To zero the swivel axis, a fitter drops a 3 mm thick gauge blade into a mark on the turning turret and a matching mark on the fixed base. Please design the base's mark as a separate piece.

It goes on a vertical machined pad, about 54 mm wide and 24 mm high. From the pad's centre, two M6 threads lie 14 mm to each side. The turret's underside passes 15 mm above the centre, and its mark is a 3 mm slot, directly above the centre at zero. The blade comes down past the turret's edge. There's no load beyond the blade and an occasional knock. It's a weld shop, so it gets dirty. We need 600 a year.

The blade should find one position without play, so the mark is a V and not a slot. The notch is cut about 5 mm into the top edge and is about 7 mm wide there. A 3 mm blade settles on both flanks some 3.4 mm down, clear of the 1 mm radius at the root, where dirt can collect.

The plate is 48 x 20 mm, which fits the pad and leaves 5 mm under the turret. I make it 6 mm thick in S235, so that a knock doesn't bend it and the blade has a decent length to sit on. Laser cutting gives outline, notch and holes in one go, and zinc keeps the notch from rusting.

The 6.6 mm holes let the plate move 0.3 mm either way. At about 175 mm from the axis that is 0.1°, so it is set with the blade before the screws are tightened.

CAD program (build123d, mm):

```python
"""Index plate, seen from the front with y up. The pad's centre is at (-14, 178): x counts from the swivel axis and y from the underside of the base's feet. The back, on the pad, is z = 0."""

import math
from build123d import *

CENTRE = (0, 0)
CLEAR = {3: 3.4, 4: 4.5, 5: 5.5, 6: 6.6, 8: 9, 10: 11, 12: 13.5}


def grid(across, high, centre=CENTRE):
    """The four corners of a rectangle."""
    return [(centre[0] + i * across / 2, centre[1] + j * high / 2) for i, j in ((-1, -1), (1, -1), (1, 1), (-1, 1))]


INDEX_AT = (-14, 178)
INDEX_SIZE = (48, 20)
INDEX_THICK = 6
INDEX_SCREWS = [(INDEX_AT[0] + side * 14, INDEX_AT[1]) for side in (-1, 1)]
UP = (Align.CENTER, Align.CENTER, Align.MIN)


def chain(bends):
    """The sketch inside arcs (start, middle, end) and the lines between them."""
    with BuildSketch() as sketch:
        with BuildLine():
            for (start, middle, end), following in zip(bends, bends[1:] + bends[:1]):
                if math.dist(start, end) > 1e-6:
                    ThreePointArc(start, middle, end)
                if math.dist(end, following[0]) > 1e-6:
                    Line(end, following[0])
        make_face()
    return sketch.sketch


def outline(corners, inset=0):
    """A polygon of corners (u, v) or (u, v, radius); inset moves the sides of an anticlockwise one inward."""
    bends = []
    for before, corner, after in zip(corners[-1:] + corners[:-1], corners, corners[1:] + corners[:1]):
        here = Vector(corner[:2])
        back, on = (Vector(before[:2]) - here).normalized(), (Vector(after[:2]) - here).normalized()
        half, split, turn = math.radians(back.get_angle(on)) / 2, (back + on).normalized(), math.copysign(1, on.cross(back).Z)
        here += split * turn * inset / math.sin(half)
        radius = max(corner[2] - turn * inset, 3 if inset else 0) if len(corner) > 2 else 0
        spots = here + back * radius / math.tan(half), here + split * radius * (1 / math.sin(half) - 1), here + on * radius / math.tan(half)
        bends.append(tuple((p.X, p.Y) for p in spots))
    return chain(bends)


def oblong(across, high, centre=CENTRE, radius=0):
    return outline([(*p, radius) for p in grid(across, high, centre)])


def pierce(points, d, thick):
    with Locations(*points):
        Cylinder(d / 2, thick, align=UP, mode=Mode.SUBTRACT)


def plate(sketch, thick, holes=(), windows=()):
    """A flat blank with windows and holes (points, diameter)."""
    with BuildPart() as piece:
        extrude(sketch, thick, dir=(0, 0, 1))
        for window in windows:
            extrude(window, thick, dir=(0, 0, 1), mode=Mode.SUBTRACT)
        for points, d in holes:
            pierce(points, d, thick)
    return piece.part


notch = outline([(INDEX_AT[0] - 4, INDEX_AT[1] + 11), (INDEX_AT[0], INDEX_AT[1] + 4, 1), (INDEX_AT[0] + 4, INDEX_AT[1] + 11)])

result = plate(oblong(*INDEX_SIZE, INDEX_AT, 3), INDEX_THICK, [(INDEX_SCREWS, CLEAR[6])], [notch])
```
